Design the front cover of a control box, 296 mm wide and 198 mm high outside. It swings on two weld-on hinges at the left, right round past a handle rail whose top is level with the box's floor. A 3 mm foam strip, glued inside the cover, is squeezed by 1 mm on the box's rim. Two M4 threads in the right wall, 40 and 158 mm up and 8.5 mm behind the rim, hold it shut.

It carries the instruments, placed from the middle of the floor (right, up):
- two 22 mm lamps at (−50, 176) and (64, 176)
- a gauge at (0, 95), with a 14 mm hexagon stem and three M3 screws on a 75 mm circle, one at the top
- an isolator at (86, 95), with an 8 mm shaft and four M3 screws on a 54 mm square.

The isolator switches 230 V, so the cover must be earthed: an M4 weld stud inside it, at (−100, 104), takes the earth wire.

Dusty, oily workshop; 100 a year.

I laser cut the lid from 1.5 mm stainless 304, fold it, weld on its hinge halves and earth stud, and then passivate it, so it needs no paint. All holes are cut in the flat.

Lips 20 mm deep at the left, right and top reach over the box with 0.8 mm of play. That makes the lid 300.6 mm wide and keeps dust off the foam. The bottom has no lip: it would hang below the floor and strike the rail as the lid swings. The lower edge ends 0.5 mm above floor level instead.

The right lip has two 5 mm holes for the M4 screws, loose enough for the scatter of folding. The lamps get 22.3 mm holes. The gauge's stem passes a 26 mm hole, and its screws go into clinch nuts in 4.2 mm holes, so nobody has to hold a nut. They are the hard kind for stainless, as ordinary ones don't bite into 304. The isolator needs 12 mm for its shaft and four 3.4 mm holes.

CAD program (OpenSCAD, mm):

```openscad
// Lid. Drawn lying on its face.

$fn = 96;
eps = 0.01;

CLEAR_M3 = 3.4;
LOOSE_M4 = 5;  // takes up the scatter of welding and folding
BOX_W = 296;
BOX_H = 198;
BOX_D = 120;
SHEET = 1.5;
BEND_R = 1.5;
CORNER_GAP = 0.2;
RELIEF = 1;
FOLD = SHEET + BEND_R;
LID_LIP = 20;
LID_PLAY = 0.8;
LID_OVER = SHEET + LID_PLAY;
LID_SCREW_V = [40, 158];  // screws on the right, hinges on the left
LID_SCREW_W = 108;
LID_LIFT = 0.5;
CLINCH_M3 = 4.2;  // hole
RED_AT = [-50, 176];
GREEN_AT = [64, 176];
PILOT_HOLE = 22.3;
GAUGE_AT = [0, 95];
GAUGE_PCD = 75;
GAUGE_HOLE = 26;
SWITCH_AT = [86, 95];
SWITCH_SCREWS = 54;
SWITCH_HOLE = 12;

// outer sizes
right = BOX_W / 2 + LID_OVER;
top = BOX_H + LID_OVER;

function square_of(pitch, about = [0, 0]) =
    [for (i = [-1, 1], k = [-1, 1]) about + [i, k] * pitch / 2];

function circle_of(d, count, first, about = [0, 0]) =
    [for (k = [0 : count - 1]) let (a = first + k * 360 / count) about + d / 2 * [cos(a), sin(a)]];

GAUGE_SCREWS = circle_of(GAUGE_PCD, 3, 90, GAUGE_AT);

// Holes through the face
module holes(d, places) {
    for (place = places)
        translate([place[0], place[1], -eps])
            cylinder(d = d, h = SHEET + 2 * eps);
}

// Section of a bend about its centre, with the relief above it
module bend_section() {
    intersection() {
        difference() {
            circle(FOLD);
            circle(BEND_R);
        }
        translate([0, -FOLD]) square(FOLD);
    }
    translate([-eps, -FOLD]) square([eps, SHEET]);
    translate([BEND_R, 0]) square([SHEET, RELIEF + eps]);
}

// Runs a section along y, from span[0] to span[1]
module along(out, span) {
    translate([out - FOLD, span[1], FOLD])
        rotate([90, 0, 0])
            linear_extrude(span[1] - span[0])
                children();
}

// out: how far out the wall stands; bend, plate: the ends of its bend and
// of its plate, which reaches into the corners
module wall(out, bend, plate) {
    along(out, bend) bend_section();
    along(out, plate)
        translate([BEND_R, RELIEF])
            square([SHEET, LID_LIP - FOLD - RELIEF]);
}

module folded() {
    short = SHEET + CORNER_GAP;
    translate([FOLD - right, LID_LIFT, 0])
        cube([2 * (right - FOLD), top - FOLD - LID_LIFT, SHEET]);
    for (m = [0, 1])
        mirror([m, 0, 0])
            wall(right, [LID_LIFT, top - FOLD], [LID_LIFT, top - short]);
    rotate([0, 0, 90])
        wall(top, [FOLD - right, right - FOLD], [short - right, right - short]);
}

difference() {
    folded();

    for (v = LID_SCREW_V)
        translate([-right - eps, v, BOX_D - LID_SCREW_W])
            rotate([0, 90, 0])
                cylinder(d = LOOSE_M4, h = SHEET + 2 * eps);

    // places are given from the front, the lid is seen from inside
    mirror([1, 0, 0]) {
        holes(PILOT_HOLE, [RED_AT, GREEN_AT]);
        holes(GAUGE_HOLE, [GAUGE_AT]);
        holes(CLINCH_M3, GAUGE_SCREWS);
        holes(SWITCH_HOLE, [SWITCH_AT]);
        holes(CLEAR_M3, square_of(SWITCH_SCREWS, SWITCH_AT));
    }
}
```
